An upright exhaust silencer stands beside a steel column; its foot needs a bracket from that column.

Datum: silencer axis at its fixing height. x runs towards the column, y sideways, z up.
- Silencer foot: round, 88 mm across, with one M8 thread entering along y at y = 44, z = 0.
- Stay: a second bracket from the column, at z = 323, keeps the silencer upright.
- Column: flat vertical steel face, at 45° to x, along the line x = 200.3 + y. The part is joined to it permanently.
- Load: 100 N down, or 100 N sideways when the machine is carried.
- Room: up to x = −89, where a suction hose passes, and from z = −20 to +45.
- Vibration from a blower; outdoors.
- Quantity: 40 a year.

One flat bar reaches from silencer to column. It is S235, 50.8 × 9.525 mm, standing on edge and lying against the silencer's foot, so its centre plane is at y = 48.8. There the column's face is 249 mm from the silencer's axis.

The far end is sawn at 45°, which lets it meet the column flat for welding without a separate foot. Overall the bar is 330 mm long on its centre line. The free end runs 81 mm past the bolt, which leaves about 8 mm to the hose.

On edge it hardly notices the weight: 100 N × 249 mm over 4,100 mm³ is 6 MPa. Sideways it is weaker, but 100 N still gives only 32 MPa.

A single 9 mm hole takes the M8 bolt with a little freedom. It lies 10 mm below the bar's mid-height.

The part in FreeCAD (millimetres):

```python
"""Silencer bar.

The origin is the middle of the free end, at x = -81, y = 48.8, z = 10 from the brief's datum.
Here z runs along the bar towards the column, x sideways and y up.
STACK_AT, STACK_Z and the bar's own places are measured from the column's axis and the floor.
"""

import math
import FreeCAD as App
import Part
from FreeCAD import Vector

WEST = Vector(-1, 0, 0)


def cos(degrees):
    return math.cos(math.radians(degrees))


def tan(degrees):
    return math.tan(math.radians(degrees))


COLUMN_TUBE = {"w": 203.2, "h": 203.2, "wall": 7.94}
FACE = COLUMN_TUBE["w"] / 2
STACK_AT = (-304, 40)
STACK_Z = 897
SILENCER_CAP_D = 88
STACK_FLOOR = 20
STACK_BAR, STACK_BAR_END, STACK_BAR_Z = {"w": 9.525, "h": 50.8}, -385, 917
STACK_BAR_Y = STACK_AT[1] + (SILENCER_CAP_D + STACK_BAR["w"]) / 2
STACK_BAR_L = STACK_BAR_Y - FACE / cos(45) - STACK_BAR_END
STACK_BAR_BORE = Vector(STACK_BAR["w"] / 2, STACK_Z + STACK_FLOOR / 2 - STACK_BAR_Z, STACK_AT[0] - STACK_BAR_END)

# The bar from above, with its mitred end, extruded up through its height
x, y = STACK_BAR["w"] / 2, STACK_BAR["h"] / 2
mitre = x * tan(45)
outline = Part.makePolygon([
    Vector(-x, -y, 0),
    Vector(x, -y, 0),
    Vector(x, -y, STACK_BAR_L + mitre),
    Vector(-x, -y, STACK_BAR_L - mitre),
    Vector(-x, -y, 0),
])
bar = Part.Face(outline).extrude(Vector(0, STACK_BAR["h"], 0))
bar = bar.cut(Part.makeCylinder(9 / 2, STACK_BAR["w"], STACK_BAR_BORE, WEST))

result = bar
Part.show(result)
```
